- Purpose: fix the angle of a bought gear reducer on a robot's casting, so that the screw holes and the zero position agree.
- A round pilot already centres the reducer. This part must not fight it if the hole distances differ by up to 0.15 mm.
- Datum: the joint face between casting and reducer.
- Casting side: a reamed 8 mm hole, 12 mm deep, in iron.
- Reducer side: an 8 mm hole, at least 12 mm deep.
- The holes lie 69 to 162 mm from the pilot's axis.
- Torque is carried by the screws' clamping. The part sees only assembly forces.
- It must stay in the casting when the reducer comes off.
- 720 a year.

A plain round pin would fix the distance to the pilot a second time and jam. This one has a diamond head: two lands 1.6 mm wide, set across the line to the pilot, locate the angle. Along that line the head can shift 0.18 mm either way, more than the 0.15 mm asked.

The lands measure 7.92 mm across, so the angular play is 0.04 mm either way. At the smallest radius, 69 mm, that is 0.03°.

The shank is 8.02 mm in diameter and 10 mm long. Its 0.02 mm of grip keeps the pin in the casting and stops the lands from turning. A groove 1 mm wide between shank and head gives the grinding wheel and the milling cutter a run-out.

The pin is turned from tempered 42CrMo4, which resists bruising of such narrow lands. The flats are then milled and the diameters ground.

The part in OpenSCAD (millimetres):

```openscad
// Reducer dowel.
//
// z = 0 lies between shank and head, 0.5 below the joint face, in the casting. The head points along +Z into the reducer.
// The lands lie along Y, and X runs through the pilot's axis.

$fn = 96;

lead_in = 0.8;
dowel_press = 0.02;  // grip of its ground shank in the reamed hole, which keeps the lands from turning
d = 8;
length = 20;
head = 7.92;
land = 1.5;
deep = 0.3;  // relief between shank and head
wide = 1;

half = length / 2;
eps = 0.01;

// Half section, with a lead-in on every edge that stands out.
module diamond_profile() {
    head_r = head / 2;
    neck_r = head_r - deep;
    shank_r = (d + dowel_press) / 2;
    polygon([
        [0, half],
        [head_r - lead_in, half],
        [head_r, half - lead_in],
        [head_r, wide + deep],
        [neck_r, wide],
        [neck_r, 0],
        [shank_r, neck_r - shank_r],
        [shank_r, -half + lead_in],
        [shank_r - lead_in, -half],
        [0, -half]
    ]);
}

// The rhombus that leaves two lands of the head's round; there they come out 0.1 wider than land.
module diamond_flats() {
    slope = tan(30);
    waist = land / 2 + head / 2 * slope;
    polygon([[waist, 0], [0, waist / slope], [-waist, 0], [0, -waist / slope]]);
}

difference() {
    rotate_extrude() diamond_profile();
    linear_extrude(half + eps)
        difference() {
            circle(d);
            diamond_flats();
        }
}
```
